An indicator arm's elbow has two hubs on one spindle; this one carries the upper tube and receives locking oil for it. Zero is where the tube's axis meets the spindle's, with the front hub on the positive side. The spindle is 13.96 mm, lets out oil from 0 to +3 mm, has O-ring grooves 3 mm wide centred at +6 and −5.5 mm, and an M14 x 1 thread from −9 mm rearward. A friction washer, 20 x 30 mm, bears on the hub at +10.2 mm, and a 20 mm lock nut at −18 mm. The tube, M14 x 1, ends 8.5 mm from the spindle's axis, where its 8.5 mm face seal needs a flat floor. Oil reaches 40 MPa, when the spindle pulls forward with 6,410 N; the tube bends with up to 1.4 N m. Coolant is about. Four thousand a year.

The hub hangs on the arm, so light 6061-T6 is right. It is turned and reamed, its port is cut crosswise, and it is anodised.

At 33 mm across it gives the port 8 mm of depth. An undercut takes 1.5 mm, so that the single-point thread can end and leave the floor flat. About 6 mm of thread remains, and at least 1 mm of metal between the floor and the groove in the bore.

A ring groove, 15 mm across and 2.8 mm wide, gathers the spindle's oil under the port. Its ends are ramps, so that the O-rings slide past during assembly; they then rest on plain bore to either side. The front mouth has a tapered lead-in for the same reason.

The last 8 mm are threaded M14 x 1. At 6,410 N the shear there is 6,410 / (π x 14 x 8 / 2) = 36 MPa, well within the alloy's strength.

The part in FreeCAD (millimetres):

```python
"""Rear hub. The spindle is screwed into it until the front hub has 0.2 of end play.

z = 0 is on the axis of the front hub's tube; the brief's zero, on this hub's tube axis, is at z = -21. Both count positive toward the front.
"""

import FreeCAD as App
import Part
from FreeCAD import Vector

OIL_D = 3
RELIEF, UNDERCUT = 1.5, 0.3  # groove in which an inside thread ends
UPPER_D = 14
HUB_D = 33
FRONT_END = 10.5
REAR_TUBE = -21
REAR_END = -39
HUB_GAP = 0.3
JOURNAL_D = 14
PORT_FLOOR = 8.5
PORT_EDGE = 0.3
RING_D, RING_W, LEAD_IN = 15, 2.8, 1.2


def turned(origin, radial, axis, *points):
    """Round piece about the axis through origin, from the (diameter, height) corners of its half section."""
    corners = [origin + radial * (d / 2) + axis * h for d, h in points]
    profile = Part.Face(Part.makePolygon(corners + corners[:1]))
    return profile.revolve(origin, axis, 360)


def port(z, d):
    """Threaded port with an undercut, a flat seal floor, and its oil way to the bore."""
    return turned(
        Vector(0, 0, z),
        Vector(0, 1, 0),
        Vector(1, 0, 0),
        (0, 0),
        (OIL_D, 0),
        (OIL_D, PORT_FLOOR),
        (d + UNDERCUT, PORT_FLOOR),
        (d + UNDERCUT, PORT_FLOOR + RELIEF),
        (d, PORT_FLOOR + RELIEF),
        (d, HUB_D / 2 - PORT_EDGE),
        (d + 2 * PORT_EDGE, HUB_D / 2),
        (0, HUB_D / 2),
    )


def oil_ring(z):
    """Ring groove under a hub's ports; its ramps lead the seals past them unharmed."""
    return turned(
        Vector(0, 0, 0),
        Vector(1, 0, 0),
        Vector(0, 0, 1),
        (JOURNAL_D, z - RING_W / 2 - LEAD_IN),
        (RING_D, z - RING_W / 2),
        (RING_D, z + RING_W / 2),
        (JOURNAL_D, z + RING_W / 2 + LEAD_IN),
    )


face = -FRONT_END - HUB_GAP
hub = turned(
    Vector(0, 0, 0),
    Vector(1, 0, 0),
    Vector(0, 0, 1),
    (JOURNAL_D, face - LEAD_IN),
    (JOURNAL_D + 0.8, face),
    (HUB_D - 2 * 0.3, face),
    (HUB_D, face - 0.3),
    (HUB_D, REAR_END + 1),
    (HUB_D - 2 * 1, REAR_END),
    (JOURNAL_D, REAR_END),
)
hub = hub.cut(oil_ring(REAR_TUBE))
hub = hub.cut(port(REAR_TUBE, UPPER_D))

result = hub
Part.show(result)
```
